- Purpose: joins a stacker's tiller to the top of its steering stem, and comes off for service.
- Stem (datum: its top end): neck 48 mm in diameter, bore 25 mm, one radial M10 thread 30 mm down in the neck's 11.5 mm wall.
- Below: a plastic console, its top 68 mm under the datum. The hub turns over it without touching.
- Above: two steel cheeks, 8 mm thick and 51 mm apart, are welded on 18 mm above the datum.
- Two cables, 7 and 4 mm, come up through the stem.
- Load: a 500 N sideways push on the grips, 350 mm from the stem's axis.
- Indoors, touched by hands. Yearly need: 150.

The push gives 500 x 0.35 = 175 Nm about the stem. One M10 screw in the neck can carry it: 175 / 0.024 = 7.3 kN over 58 mm² is 126 MPa in shear. One screw also makes the tiller quick to remove.

The hub is turned from solid S235 round bar, which welds readily to the cheeks; hollow bar of this size has too wide a bore. It is 108 mm in diameter, so it carries both cheeks, which measure 67 mm over their outer faces. A 48 mm socket takes 66 mm of the neck and resists tilting. Its end sits on the stem and leaves 2 mm over the console. The lowest 7 mm are 112 mm in diameter.

An 18 mm counterbore sinks the screw's head. An M10 x 25 screw then reaches 11 mm into the stem's wall. Above the socket the 25 mm bore continues for the cables, with a 2 mm chamfer at the top.

CAD program (build123d, mm):

```python
"""Tiller hub, upright. z = 0 is its lower end, 66 mm below the stem's top end.

STEM_TOP, HUB_Z, HUB_TOP and HUB_SCREW_Z are heights from the floor.
"""

from build123d import *

STEM_TOP = 930
STEM_NECK = 48
STEM_BORE = 25
HUB_Z, HUB_TOP, HUB_D, HUB_SCREW_Z = 864, 948, 108, 900
STANDING = (Align.CENTER, Align.CENTER, Align.MIN)
CUT = Mode.SUBTRACT


def rounded(points):
    """A face through corners (u, v) or (u, v, radius)."""
    face = Face(Wire.make_polygon([p[:2] for p in points]))
    for u, v, r in (p for p in points if len(p) > 2 and p[2]):
        face = face.fillet_2d(r, [face.vertices().sort_by_distance((u, v, 0))[0]])
    return face


def boss(d, low, high, at=((0, 0),), plane=Plane.XY, mode=Mode.ADD):
    """Round bosses from low to high above a plane."""
    with Locations(*[plane.location * Pos(*p, low) for p in at]):
        Cylinder(d / 2, high - low, align=STANDING, mode=mode)


def bore(d, low, high, at=((0, 0),), plane=Plane.XY):
    boss(d, low, high, at, plane, CUT)


def spun(*profile, mode=Mode.ADD):
    """A profile of (radius, height) revolved about z."""
    revolve(Plane.XZ * rounded(profile), Axis.Z, mode=mode)


r, top, socket, across = HUB_D / 2, HUB_TOP - HUB_Z, STEM_NECK / 2, [(0, HUB_SCREW_Z - HUB_Z)]
with BuildPart() as hub:
    spun((socket, 1), (socket + 1, 0), (r + 2, 0), (r + 2, 7), (r, 9), (r, top - 3), (r - 3, top), (STEM_BORE / 2 + 2, top), (STEM_BORE / 2, top - 2),
         (STEM_BORE / 2, STEM_TOP - HUB_Z), (socket, STEM_TOP - HUB_Z))
    bore(10.2, -r, 0, across, Plane.XZ)
    bore(18, -r, -38, across, Plane.XZ)

result = hub.part
```
